A packing robot's power, signals and air enter through one removable panel at the back of its cast base. Please design that panel. We build 40 a year.

Datum: the middle of the window that it covers, 232 wide and 116 high. Four M6 threads surround it at 256 x 146 mm. The flat round the window is 296 wide, and reaches 93 up and 125 down.

It carries a rectangular power connector (400 V, with an earth terminal, hood 140 x 43, opening 112 x 35, four M4 screws at 130 x 32, 0.75 kg), a signal socket, an air coupling and a battery holder with M20 x 1.5 threads and 26 mm heads, and a bus socket with an M16 x 1.5 thread and a 21 mm head. These come without nuts. Behind it sits a circuit board, 130 x 56, on four M3 pillars at 120 x 46.

People pull plugs here by hand, in a damp hall.

With no nuts supplied, the panel itself must hold every thread, and that sets its thickness. In 4 mm steel the M4 screws get 5.7 turns and the 1.5 mm threads 2.7, enough for plugs pulled by hand. I laser-cut it from S235, tap it and coat it.

The coat keeps the panel from sure contact with the base: without an earth screw, a fault in the 400 V connector could leave it live under the hand that pulls a plug. So it has a tapped M5 hole 75 mm right of the middle and 5 mm below it, seen from the front, and I mask a 12 mm circle round it at the back from the coat. There an M5 x 8 screw clamps a serrated washer and the ring lug of a 4 mm² lead to the connector's earth terminal. Grease over the joint keeps the damp out.

The outline is 280 x 170 mm with 8 mm corners, which covers the window and its screws and stays on the flat.

Everything that passes through lies inside the window. The power connector takes the lower left. The signal socket and the air coupling sit beside it, 41 mm apart, so their 26 mm heads leave 15 mm for fingers. The board takes the middle of the upper half, between the battery holder on the left and the bus socket on the right. The battery therefore comes out from the front, with the panel shut.

The model, in FreeCAD:

```python
"""Connector panel."""

import FreeCAD as App
import Part
from FreeCAD import Vector

CLEARANCE = {3: 3.4, 4: 4.5, 5: 5.5, 6: 6.6, 8: 9, 10: 11, 12: 13.5, 16: 17.5, 20: 22}
ARM_CONNECTOR = 130
PANEL_WIDTH = 280
PANEL_HEIGHT = 170
PANEL_THICK = 4


def grid_of(dx, dy, at=Vector(0, 0, 0)):
    """Spots at the corners of a rectangle; a side of 0 gives a pair."""
    return [at + Vector(x, y, 0) for x in sorted({-dx / 2, dx / 2}) for y in sorted({-dy / 2, dy / 2})]


def drilled(spots, d, depth):
    return [Part.makeCylinder(d / 2, depth, s) for s in spots]


def cleared(spots, d, depth):
    """Clearance holes for screws of size d."""
    return drilled(spots, CLEARANCE[d], depth)


def oblong(x0, x1, y0, y1, radius, thick, at=Vector(0, 0, 0)):
    box = Part.makeBox(x1 - x0, y1 - y0, thick, at + Vector(x0, y0, 0))
    return box.makeFillet(radius, [e for e in box.Edges if e.BoundBox.ZLength > thick / 2])


def connector_spots(length, at=Vector(0, 0, 0)):
    return grid_of(length, 32, at)


PANEL_SPOTS = grid_of(PANEL_WIDTH - 24, PANEL_HEIGHT - 24)
PANEL_POWER, PANEL_SIGNAL, PANEL_AIR = Vector(-42, -34, 0), Vector(52, -34, 0), Vector(93, -34, 0)
PANEL_BUS, PANEL_CELL = Vector(93, 24, 0), Vector(-90, 24, 0)
PANEL_EARTH = Vector(75, -5, 0)  # bare steel, 12 across, round it at the back: for the lead to the power connector's earth terminal
BOARD_SIZE, BOARD_AT = (130, 56), Vector(0, 24, 0)
BOARD_SPOTS = grid_of(BOARD_SIZE[0] - 10, BOARD_SIZE[1] - 10, BOARD_AT)

part = oblong(-PANEL_WIDTH / 2, PANEL_WIDTH / 2, -PANEL_HEIGHT / 2, PANEL_HEIGHT / 2, 8, PANEL_THICK)
cuts = cleared(PANEL_SPOTS, 6, PANEL_THICK)
cuts.append(oblong(-56, 56, -17.5, 17.5, 3, PANEL_THICK, PANEL_POWER))
cuts += drilled(connector_spots(ARM_CONNECTOR, PANEL_POWER), 4, PANEL_THICK)
cuts += drilled([PANEL_SIGNAL, PANEL_AIR, PANEL_CELL], 20, PANEL_THICK)
cuts += drilled([PANEL_BUS], 16, PANEL_THICK)
cuts += drilled([PANEL_EARTH], 5, PANEL_THICK)
cuts += drilled(BOARD_SPOTS, 3, PANEL_THICK)

result = part.cut(cuts)
Part.show(result)
```
